A round glass stage plate, 84 mm across and 5 mm thick, lies loose in a recess of a microscope base. I need a piece that pushes its rim sideways with 1 to 2 N, so that it doesn't rattle but still lifts out with a finger.

The datum is an M3 tapped boss, 6.4 mm across, that faces down. The plate's rim is 12 mm to one side of the screw's axis and lies 15 to 20 mm above the boss face. Nothing may stand above the plate.

The piece works in a drain shaft that runs from 6 mm behind the screw to 13.8 mm in front, 12 mm wide. At the top it comes up through a slot 10 mm wide, from 9.8 to 13 mm in front. Spilled water and 70% ethanol run past it. We build 2,500 a year.

The push is small and the place is wet, so a bent strip of 301 spring steel does it without coating. I laser-cut it and make one bend.

The foot lies under the boss, with a 3.4 mm hole for the M3 screw and a 4 mm tail behind. The leg's outer face stands 12 mm from the hole, on the plate's rim. It rises to 19 mm, which is 1 mm below the plate's top. A width of 8 mm passes the 10 mm slot.

The shape drawn is the fitted one. Free, the leg leans 6 degrees toward the plate, about 1.8 mm at 17 mm height. With 0.3 mm strip, leg and foot bend together and give 3,470 x 1.8 / (1,640 + 2,600) = 1.5 N. The stress is 1.5 x 17 / 0.12 = 210 MPa, low for this steel. The bend has a 1.5 mm inside radius, five times the thickness.

CAD program (CadQuery, mm):

```python
"""Stage spring."""

import cadquery as cq

CLIP_T, CLIP_W, CLIP_H, CLIP_R, CLIP_REACH, CLIP_TAIL = 0.3, 8, 19, 1.5, 12, 4

x, t = CLIP_REACH, CLIP_T
spring = (
    cq.Workplane("XZ")
    .moveTo(-CLIP_TAIL, -t)
    .lineTo(x - t - CLIP_R, -t)
    .tangentArcPoint((x, CLIP_R), relative=False)
    .lineTo(x, CLIP_H)
    .lineTo(x - t, CLIP_H)
    .lineTo(x - t, CLIP_R)
    .tangentArcPoint((x - t - CLIP_R, 0), relative=False)
    .lineTo(-CLIP_TAIL, 0)
    .close()
    .extrude(CLIP_W / 2, both=True)
    .copyWorkplane(cq.Workplane("XY"))
    .circle(1.7)
    .cutThruAll()
)

result = spring
```
